Seal the joint between a motor's rear housing and its end plate against coolant spray, to IP65. The motor runs hot, and the joint is opened for service.

Seen from the axis, both pieces are octagons. Their facing rims run from 82.5 to 86.6 mm at the flats, on four of the housing's flats only to 86.2 mm. Four M4 screws pass at radius 87, at 67.5° and every 90° on, through bosses of 6.5 mm radius. On each screw a steel washer, Ø8 and 1 mm thick, sets the gap between the pieces; it should not wander off while the plate is being put on. At the other four corners, Ø11 bolt wells at radius 84.5 cut into the rim from inside.

Five thousand motors a year.

The washers fix the gap at 1 mm, and the rims are painted castings, so the seal must be soft enough to fill small errors without bending the plate. Closed-cell silicone foam, 1.5 mm thick and squeezed by a third, does that and stands the heat. A steel-rule die cuts it from sheet.

The band follows the rims, from 81.5 to 86.4 mm at the flats, so it covers nearly all of their width. At the bolt wells it still lies on about 2.8 mm of rim outside the well.

At each screw the band bends inward and passes inside it. Water that comes down the screw then remains outside the seal. There, 2.5 mm of foam lies on the boss beside the washer.

The washer sits in a Ø8 opening, joined to the rim by a slot only 5 mm wide. This keyhole holds it in place until the screw is in.

CAD program (OpenSCAD, mm):

```openscad
// Plate gasket. Closed-cell silicone foam; it passes inside the screws, and a keyhole at each keeps its stop washer.

$fn = 96;

FRAME = 174;
HALF = FRAME / 2;
QUARTERS = [0, 90, 180, 270];
EDGE_R = 2;
PLATE_FOAM = 1.5;
STOP_D = 8;
CAST_WALL = 4.5;
BOSS_R = 6.5;
PLATE_SCREW_R = 87;
PLATE_SCREW_ANGLE = 67.5;

// The children, repeated at each plate screw, with x pointing outward.
module at_plate_screws() {
    for (q = QUARTERS)
        rotate(PLATE_SCREW_ANGLE + q)
            translate([PLATE_SCREW_R, 0])
                children();
}

module sharp_octagon(half) {
    rotate(22.5)
        circle(r = half / cos(22.5), $fn = 8);
}

module octagon(half, r = EDGE_R) {
    offset(r = r)
        offset(delta = -r)
            sharp_octagon(half);
}

// An octagonal pocket that goes round the bosses on its wall.
module room(half, boss_r, r = 2.5) {
    offset(r = r)
        offset(delta = -r)
            difference() {
                sharp_octagon(half);
                at_plate_screws()
                    circle(r = boss_r);
            }
}

module keyhole() {
    circle(d = STOP_D);
    translate([0, -(STOP_D - 3) / 2])
        square([10, STOP_D - 3]);
}

linear_extrude(height = PLATE_FOAM)
    difference() {
        octagon(HALF - 0.6);
        room(HALF - CAST_WALL - 1, BOSS_R + 1);
        at_plate_screws()
            keyhole();
    }
```
